We need a bracket that puts a pivot on the side of a stand's tubular leg. The same piece serves at the leg's top and at its knee, six to a stand, so 12,000 a year.

The leg is 43 mm across, with four dovetail grooves at 90°: floors 18.2 mm from the axis, 12.6 mm wide, flanks at 55°, and a mouth of about 9.6 mm. The floor on the pivot's side is only 1.2 mm thick. It has an M6 nut behind it, 18 mm from the pivot towards the foot.

The pivot is a 6 mm bolt, 40 mm from the leg's axis. At the top, the bracket straddles a lug 15 mm wide. At the knee, it sits between two bars 25 mm apart, with a 1.6 mm washer on each side. The worst pivot load is 290 N. The stand lives outdoors, and the bracket must not turn or creep along the leg.

A band round the leg could creep, and the 1.2 mm floor is too thin for a thread. I use the grooves and the nut: a half tube hooks into the two side grooves, which stops it turning, and one screw fixes it lengthwise.

Inside, a 9 mm wide rib reaches through the groove's mouth and stands on the floor. The screw therefore clamps the floor between rib and nut, and does not bend it outward.

Two 3 mm ears stand 15.4 mm apart inside and 21.4 mm outside. That leaves 0.2 mm a side, both round the lug and between the washers. At 290 N each ear bears 145 / (3 × 6) = 8 MPa, so 3 mm is ample.

At 12,000 a year I want little work per piece. The whole section is extruded in 6061-T6 and sawn to 55 mm. The ears are then milled to a 9 mm radius round the pivot, and the holes drilled. Tumbling and anodising follow.

CAD program (CadQuery, mm):

```python
"""Leg bracket."""

from math import acos, atan2, cos, hypot, radians, sin, tan
import cadquery as cq

PLAY = 0.2  # a side, at pivots and keys
PIVOT_D = 6.2
CLEAR_D = 6.6
EDGE, BLEND = 0.5, 1.5
TUBE_D, TUBE_FLOOR, TUBE_GROOVE, TUBE_PLAY = 43, 18.2, 12.6, 0.3
DOVETAIL = 55
LIP_R = 0.4
HOOK_R = 0.3
FLUTE_R = 1.2
FINE_FLUTE = 0.3
FLUTE_STEP = 3
HALF_GAP, BAND_T, BAND_W, EAR_T, EAR_R, EARS_W = 1.5, 4.5, 10, 3, 9, 15
SINGLE_FLUTES = (36, 45, 54)
SEAT_W = 9
BRACKET_W = EARS_W + 2 * (PLAY + EAR_T)
REACH, FOOT, TOP, BOTTOM, SCREW, WALL, BOSS = 40, 25, EAR_R, -46, -18, 2.4, 24.5

HEIGHT = TOP - BOTTOM
OUTER = TUBE_D / 2 + WALL
BORE = TUBE_D / 2 + TUBE_PLAY


def base(x=0, y=0):
    """The plane of the bottom face, with its origin at x, y."""
    return cq.Workplane("XY", origin=(x, y, BOTTOM))


def on_circle(body, radius):
    """The upright edges at a radius from the tube's axis."""
    return body.edges("|Z").filter(lambda e: abs(hypot(e.Center().x, e.Center().y) - radius) < 0.01)


# The milled edge of a pair of ears: x from the tube's axis, y up from the pivot.
start = atan2(BOTTOM, FOOT - REACH) + acos(EAR_R / hypot(FOOT - REACH, BOTTOM))
ears = (
    cq.Workplane("XZ")
    .moveTo(0, BOTTOM)
    .lineTo(FOOT, BOTTOM)
    .lineTo(REACH + EAR_R * cos(start), EAR_R * sin(start))
    .threePointArc((REACH + EAR_R, 0), (REACH, TOP))
    .lineTo(0, TOP)
    .close()
    .moveTo(REACH, 0)
    .circle(PIVOT_D / 2)
    .extrude(BRACKET_W / 2, both=True)
)
gap = base(BOSS).box(REACH, BRACKET_W - 2 * EAR_T, HEIGHT, centered=(False, True, False))
ears = ears.cut(gap)

band = base().rect(2 * BAND_W, TUBE_D + 2 * BAND_T).extrude(HEIGHT).edges("|Z").fillet(BLEND)

body = base().circle(OUTER).extrude(HEIGHT).union(band).union(ears)
body = on_circle(body, OUTER).fillet(BLEND)

# fine flutes along the outside
flute_at = OUTER + FLUTE_R - FINE_FLUTE
flutes = [
    (flute_at * cos(radians(angle)), sign * flute_at * sin(radians(angle)))
    for angle in SINGLE_FLUTES
    for sign in (1, -1)
]
body = body.cut(base().pushPoints(flutes).circle(FLUTE_R).extrude(HEIGHT))
body = body.cut(
    base((HALF_GAP + BAND_W) / 2)
    .rarray(FLUTE_STEP, TUBE_D + 2 * (BAND_T + FLUTE_R - FINE_FLUTE), 2, 2)
    .circle(FLUTE_R)
    .extrude(HEIGHT)
)

# the edges hook into two opposite grooves of the tube
hook_floor = TUBE_FLOOR + TUBE_PLAY
hook_top = BORE + 1
hook_half = TUBE_GROOVE / 2 - TUBE_PLAY / tan(radians(DOVETAIL / 2))
root_half = hook_half - (hook_top - hook_floor) / tan(radians(DOVETAIL))
hook = (
    base()
    .polyline([(-hook_half, hook_floor), (hook_half, hook_floor), (root_half, hook_top), (-root_half, hook_top)])
    .close()
    .extrude(HEIGHT)
    .edges("|Z and <Y")
    .fillet(HOOK_R)
)

# the screw clamps the groove's floor between this rib and a nut in the leg
rib = (
    base(TUBE_FLOOR)
    .box(BOSS - TUBE_FLOOR - EDGE, SEAT_W, HEIGHT, centered=(False, True, False))
    .edges("|Z")
    .fillet(LIP_R)
)

half = base(HALF_GAP).box(2 * REACH, 2 * TUBE_D, HEIGHT, centered=(False, True, False))
body = (
    body.cut(base().circle(BORE).extrude(HEIGHT))
    .union(hook)
    .union(hook.mirror("XZ"))
    .union(rib)
    .intersect(half)
)
body = on_circle(body, BORE).filter(lambda e: e.Center().x < BAND_W).fillet(LIP_R + TUBE_PLAY)
body = on_circle(body, BORE).filter(lambda e: e.Center().x > BAND_W).fillet(LIP_R)

screw_hole = cq.Workplane("YZ", origin=(0, 0, SCREW)).circle(CLEAR_D / 2).extrude(BOSS)

result = body.cut(screw_hole)
```
